We need a strip of moulding across the foot of a cupboard, to cover the gap under its bottom board and finish the front.

Datums are the floor and the cupboard's flat front, which is 875 wide. Behind the strip stand two pine uprights and, between them, the edge of the bottom board from 10 to 30 mm high, all flush. Two side strips of the same section meet this one at the cupboard's front corners, square to it. The door above swings out over the strip with its lower edge at 32.5. Shoes and mops will knock it. It should look in keeping with a Victorian country piece. There is one on each cupboard, 120 a year, and no money for special tooling.

The door leaves 32.5 mm, so I stop the strip at 30, level with the bottom board's upper face. The door then clears it by 2.5.

It is pine, like the wood behind it, with the grain running along the strip, so its length hardly changes through the seasons. The back is 875 long, and both ends are mitred at 45 degrees to meet the side strips.

The lower 22 mm is a plain band 14 thick, where shoes and mops strike. Above it the face steps back 3 mm and rises in a quarter round of 8 mm radius to a flat top 3 wide. That gives a shadow line and leaves no thin edge.

The section has no undercut and no hollow curve. It is moulded along its length on the router with ordinary cutters, so no special moulding head is needed, and then mitred on the saw. Mitred first, its pointed ends would splinter at the cutter.

The part in OpenSCAD (millimetres):

```openscad
/*
Base front, drawn lying on its back.

x runs along the strip from the left end of its back, y is the height above the floor,
and z is the distance out from the cupboard's front.
*/

$fn = 96;

WIDTH = 875;
BOTTOM_Z = 30;
CORNICE_OUT = 30;
BASE_OUT = 14;
OVOLO = 8;
BASE_STEP = 3;

length = WIDTH;
eps = 0.01;

module section() {
    steps = $fn / 4;
    ovolo = [
        for (i = [0 : steps])
            let (a = 90 * i / steps)
            [BOTTOM_Z - OVOLO + OVOLO * cos(a),
             BASE_OUT - BASE_STEP - OVOLO + OVOLO * sin(a)]
    ];
    polygon(concat(
        [[0, 0], [BOTTOM_Z, 0]],
        ovolo,
        [[BOTTOM_Z - OVOLO, BASE_OUT], [0, BASE_OUT]]
    ));
}

module strip() {
    translate([-CORNICE_OUT, 0, 0])
        rotate([90, 0, 90])
            linear_extrude(length + 2 * CORNICE_OUT)
                section();
}

// 45 degree mitres at both ends, longest at the outer face
module mitred() {
    translate([0, BOTTOM_Z + eps, 0])
        rotate([90, 0, 0])
            linear_extrude(BOTTOM_Z + 2 * eps)
                polygon([
                    [eps, -eps],
                    [length - eps, -eps],
                    [length + BASE_OUT + eps, BASE_OUT + eps],
                    [-BASE_OUT - eps, BASE_OUT + eps]
                ]);
}

intersection() {
    strip();
    mitred();
}
```
